Inside a robot's tool end, this part joins the tool's flange to the arm and flexes measurably when the tool touches something. Angles and radii are from the common axis.

1. Below: a flange with a seat between radii 30.5 and 41.3 mm, inside a bore of radius 41.3. Six M4 threads on radius 36, at 30° and every 60°.
2. Above: the arm's base, with a seat of radius 17 and a central spigot of radius 5.98, 2 mm long. Six M4 screws come down on radius 12 at the same angles, and two 4 mm pins on radius 13 at 0° and 180°.
3. Outside radius 17 the base stays 1.5 mm above this part.
4. Three strain gauges, 5 x 6 mm; their leads leave upward at radius 24, at 60°, 180° and 300°.
5. Measure 100 N and 10 N m; survive 60 N m of tipping.
6. Height between the seats: up to 10 mm.
7. Dry, enclosed. 4,000 a year.

The two seats call for a stiff hub and a stiff rim, with all the flexing between them. Three beams at 60°, 180° and 300° lie under the gauge leads, each midway between two rim screws.

The part is a turned disc of 7075-T6, 8 mm thick, with three milled windows. Each beam is 7 mm wide and 13.5 mm long. Taken as a plain cantilever, the worst one sees 60 N m / (1.5 x 30.5 mm) = 1,310 N, and 1,310 x 13.5 / 74.7 mm³ = 237 MPa at its root. That is about half of this alloy's yield strength. Window corners of 3.5 mm radius ease the roots, where the gauges sit because the beams bend most there.

The rim's screw heads are 2.2 mm high and would strike the base 1.5 mm above, so they sink into 2 mm counterbores. The outside has 0.02 mm of play a side in the flange. The hub has M4 threads right through and pin holes reamed to 3.98 mm for a press fit.

The part in CadQuery (millimetres):

```python
"""Sensor body. Hub and rim, joined by three beams that carry the strain gauges."""

import cadquery as cq

LEAD_IN = 0.5  # chamfer on bores and spigots
EDGE = 0.3  # chamfer on thin rims
PILOT_PLAY = 0.02  # a side, off the spigot
DOWEL_TIGHT = 0.02
CLEARANCE = {2: 2.4, 2.5: 2.9, 3: 3.4, 4: 4.5, 5: 5.5, 6: 6.6, 8: 8.5, 12: 13.5}
COUNTERBORE = {3: 6, 4: 8, 5: 9.5, 8: 14}
TOOL_BORE = 41.3
SENSOR_T = 8
SENSOR_HUB = 17
SENSOR_RIM = 30.5
BEAM_W = 7
BEAM_ANGLES, SENSOR_ANGLES = (60, 180, 300), (30, 90, 150, 210, 270, 330)
SENSOR_HUB_CIRCLE, SENSOR_RIM_CIRCLE, SENSOR_PILOT, SENSOR_SUNK = 12, 36, 6, 2
SENSOR_PIN, SENSOR_PIN_CIRCLE = (4, 14), 13
BEAM_R = 24

DOWEL_ANGLES = (0, 180)

beams = (
    cq.Workplane("XY")
    .polarArray(BEAM_R, BEAM_ANGLES[0], 360, len(BEAM_ANGLES))
    .rect(20, BEAM_W)
    .extrude(SENSOR_T)
)
windows = (
    cq.Workplane("XY")
    .circle(SENSOR_RIM)
    .circle(SENSOR_HUB)
    .extrude(SENSOR_T)
    .cut(beams)
    .edges("|Z")
    .filter(lambda e: abs(e.Center().y) > 1)
    .fillet(3.5)
)

body = (
    cq.Workplane("XY")
    .circle(TOOL_BORE - PILOT_PLAY)
    .circle(SENSOR_PILOT)
    .extrude(SENSOR_T)
    .faces("<Z").edges(cq.selectors.RadiusNthSelector(0)).chamfer(EDGE)
    .faces("<Z").edges(cq.selectors.RadiusNthSelector(-1)).chamfer(LEAD_IN)
    .faces(">Z").edges(cq.selectors.RadiusNthSelector(-1)).chamfer(EDGE)
    .faces(">Z").edges(cq.selectors.RadiusNthSelector(0)).chamfer(LEAD_IN)
    .cut(windows)
)

result = (
    body.faces(">Z")
    .workplane(origin=(0, 0, SENSOR_T))
    .polarArray(SENSOR_RIM_CIRCLE, SENSOR_ANGLES[0], 360, len(SENSOR_ANGLES))
    .cboreHole(CLEARANCE[4], COUNTERBORE[4], SENSOR_SUNK)
    .polarArray(SENSOR_HUB_CIRCLE, SENSOR_ANGLES[0], 360, len(SENSOR_ANGLES))
    .hole(4)
    .polarArray(SENSOR_PIN_CIRCLE, DOWEL_ANGLES[0], 360, len(DOWEL_ANGLES))
    .hole(SENSOR_PIN[0] - DOWEL_TIGHT)
)
```
